Please design the fixed front cover for the left wheels of our drone, 100 a year. It keeps water and grit out and carries no wheel load. It comes off when the rollers need setting.

Datum: wheel centre, z aft, x toward the fuselage, mm.

- Hoop behind it: radius 124.5 to 134.5, front face z=-14. Pilot holes for 2.2 tapping screws at 129.5 radius, at 70, 180 and 290 degrees from x.
- Six roller studs at 130.5 radius, at 30 degrees and every 60. Nuts 7 across flats; stud ends at z=-19.5.
- Neck: 28 wide, front z=-16, running out along x to a knuckle at x=153. Motor leads lie in front of it.
- Gearmotor: 22 diameter at x=128, its back at z=-36.5.
- Fixed inner ring: 116.6 radius, front face z=-20.5.
- The turning rim carries a felt ring, radius 143 to 146, with its front face at z=-5.3.
- The tread runs at 150 radius.

With no wheel load to carry, the cover can be a 1 mm skin. It has to follow a hoop, six studs, a neck and a motor, and powder-printed PA12 does that in one piece. It is built flat, so that the sealing lip stays true.

The skin slopes from 146 mm radius beside the rim to a front face at z=-20.5, with a fuller band around the lower part. A flat lip at z=-5.3 meets the felt without squeezing it, so the seal adds little drag. Left bare, the 0.2 mm gap round the fixed ring and along the neck would let in water and fine grit. So each time, before the cover is fitted, a 1 mm bead of non-setting sealant is laid inside it along both edges. The bead's section of 0.8 mm² is ample for the gap's 0.2 mm² (0.2 mm by the 1 mm skin), and the cover still comes off for the rollers. Near the felt the bead lies on the forward side of the lip, so that the neck draws it away from the felt as the cover goes on.

There are no holes over the studs. Domes of 8.8 mm bore cover the nuts and clear the stud ends by 0.2 mm. A blister covers the neck and its leads, and a closed barrel gives the gearmotor 0.4 mm all round. Only this barrel stands proud of the front face.

Three screws sit in recesses on 1.5 mm seats against the hoop. Taking them out bares all six nuts.

CAD program (FreeCAD, mm):

```python
"""Left wheel frame. The fixed forward face of a wheel: a closed skin that is screwed over hoop, neck and leads once the rollers are set."""

import math
import FreeCAD as App
import Part
from FreeCAD import Vector

WHEEL_Y = 222
WHEEL_R = 150
PLAY = 0.2
RING_HALF = 20.5
RING_NECK = 116.6
FRAME_EDGE = -5.3
BAND_Z, BAND_UP = -14, (50, 66)  # the thicker lower half of the forward face, and where it runs out
ARC_R = 128.5
ROLLERS = 6
ROLLER_R = 130.5
HOOP = 10
HOOP_R = 129.5
HOOP_AFT = -4
HOOP_FORE = HOOP_AFT - HOOP
NECK_W = 28
MODULE = 1
RING_TEETH = 272
PINION_TEETH = 16
PINION_R = MODULE * (RING_TEETH - PINION_TEETH) / 2
DRIVE_D = 22
DRIVE_L = 38
DRIVE_FACE = 1.5
WIPER_W, FRAME_WALL, FRAME_SCREW_ANGLES, FRAME_SEAT = 3, 1, (70, 180, 290), 1.5
STUD_DOME = (8.8, 0.8)
KNUCKLE_D = 32
KNUCKLE_END = 69
DOWN = Vector(0, 0, -1)


def polar(r, angle):
    return r * math.cos(math.radians(angle)), r * math.sin(math.radians(angle))


def turned(*profile):
    """A round part from its outline (r, z)."""
    points = [Vector(r, 0, z) for r, z in profile]
    face = Part.Face(Part.makePolygon(points + points[:1]))
    return face.revolve(Vector(0, 0, 0), Vector(0, 0, 1), 360)


ROLLER_ANGLES = [30 + 360 * k / ROLLERS for k in range(ROLLERS)]  # from x
STUDS = [Vector(*polar(ROLLER_R, angle), 0) for angle in ROLLER_ANGLES]
FRAME_SCREWS = [Vector(*polar(HOOP_R, angle), HOOP_FORE) for angle in FRAME_SCREW_ANGLES]
FRAME_R = WHEEL_R - 4


def frame_cone(wall, band):
    """The forward face of a wheel: its plain cone, or the fuller band of its lower half."""
    edge, bore = FRAME_R - 1.3 * wall, RING_NECK + PLAY - wall
    slope = [(edge, FRAME_EDGE - 0.7 + wall), (ARC_R + 1.5 - wall / 2, wall - RING_HALF)]
    if band:
        slope = [(edge, BAND_Z + 2 + wall / 2), (edge - 3, BAND_Z - 0.5 + wall), (ARC_R + 2.5 - wall / 2, wall - RING_HALF)]
    cone = turned((bore, FRAME_EDGE + 2 * wall), (edge, FRAME_EDGE + 2 * wall), *slope, (bore, wall - RING_HALF))
    if band:
        outline = [(-200, 0), (BAND_UP[1] + 10 - 2 * wall, 0), (BAND_UP[0] - 12 - 2 * wall, -RING_HALF - 1), (-200, -RING_HALF - 1)]
        points = [Vector(-200, y, z) for y, z in outline]
        lower = Part.Face(Part.makePolygon(points + points[:1])).extrude(Vector(400, 0, 0))
        cone = cone.common(lower).removeSplitter()
    return cone


SPIGOT_X, FLANGE_T = WHEEL_Y - KNUCKLE_END, 2


def blister_section(x, width, low, top, r):
    """A rectangle across x with its two lower corners rounded."""
    half = width / 2
    c = r * (1 - math.sqrt(0.5))
    a, b = Vector(x, -half, top), Vector(x, -half, low + r)
    d, e = Vector(x, -half + r, low), Vector(x, half - r, low)
    f, g = Vector(x, half, low + r), Vector(x, half, top)
    curves = [
        Part.LineSegment(a, b),
        Part.Arc(b, Vector(x, -half + c, low + c), d),
        Part.LineSegment(d, e),
        Part.Arc(e, Vector(x, half - c, low + c), f),
        Part.LineSegment(f, g),
        Part.LineSegment(g, a),
    ]
    return Part.Wire([curve.toShape() for curve in curves])


def frame_blister(wall):
    """Over the neck and its leads."""
    sections = [
        blister_section(x, width - 2.4 * wall, wall - RING_HALF, FRAME_EDGE + wall, 5 - wall)
        for x, width in ((ARC_R - 5, 64), (WHEEL_R - 8, 42), (SPIGOT_X - FLANGE_T - wall, NECK_W + 6))
    ]
    blister = Part.makeLoft(sections, True, True)
    # the gearmotor is longer than the wheel is deep forward of its seat, so its barrel stands out forward
    length = DRIVE_L + HOOP_FORE - DRIVE_FACE + 0.4 + FRAME_WALL - wall
    barrel = Part.makeCylinder(DRIVE_D / 2 + 0.4 + FRAME_WALL - wall, length, Vector(PINION_R, 0, HOOP_FORE - length))
    end = min(barrel.Edges, key=lambda e: e.CenterOfMass.z)
    barrel = barrel.makeFillet(1.5 - wall, [end])
    return blister.fuse(barrel).removeSplitter()


bore, roof = STUD_DOME

# lip for the wiper, and seats of the screws
lip_base = Vector(0, 0, FRAME_EDGE - FRAME_WALL)
lip = Part.makeCylinder(SPIGOT_X, 5, lip_base).cut(Part.makeCylinder(FRAME_R - WIPER_W - 0.5, 5, lip_base))
kept = lip.multiFuse([Part.makeCylinder(4, 10, place, DOWN) for place in FRAME_SCREWS])

frame = frame_cone(0, False).multiFuse([frame_cone(0, True), frame_blister(0)]).removeSplitter()
dome = turned((0, -RING_HALF), (bore / 2 + 0.5, -RING_HALF), (bore / 2 + FRAME_WALL, 0.5 - RING_HALF), (bore / 2 + FRAME_WALL, HOOP_FORE + 2), (0, HOOP_FORE + 2))
frame = frame.multiFuse([dome.translated(stud) for stud in STUDS]).removeSplitter()  # over the studs' nuts
frame = frame.cut([frame_cone(FRAME_WALL, band).cut(kept) for band in (False, True)]).removeSplitter()
frame = frame.cut(frame_blister(FRAME_WALL).cut(kept)).removeSplitter()

# the gaps round neck and fixed ring are filled with sealant
neck_gap = Part.makeBox(200 - PINION_R, NECK_W + 2 * PLAY, KNUCKLE_D / 2 + PLAY, Vector(PINION_R, -NECK_W / 2 - PLAY, -KNUCKLE_D / 2 - PLAY))
ring_gap = Part.makeCylinder(RING_NECK + PLAY, 30, Vector(0, 0, -RING_HALF - 0.3))
frame = frame.cut([neck_gap, ring_gap]).removeSplitter()

frame = frame.cut([Part.makeCylinder(bore / 2, HOOP, stud + Vector(0, 0, roof - RING_HALF)) for stud in STUDS])
frame = frame.cut([Part.makeCylinder(2.5, 10, place + Vector(0, 0, -FRAME_SEAT), DOWN) for place in FRAME_SCREWS])
frame = frame.cut([Part.makeCylinder(1.25, 10, place + Vector(0, 0, 5 - FRAME_SEAT), DOWN) for place in FRAME_SCREWS])

result = frame.removeSplitter()
Part.show(result)
```
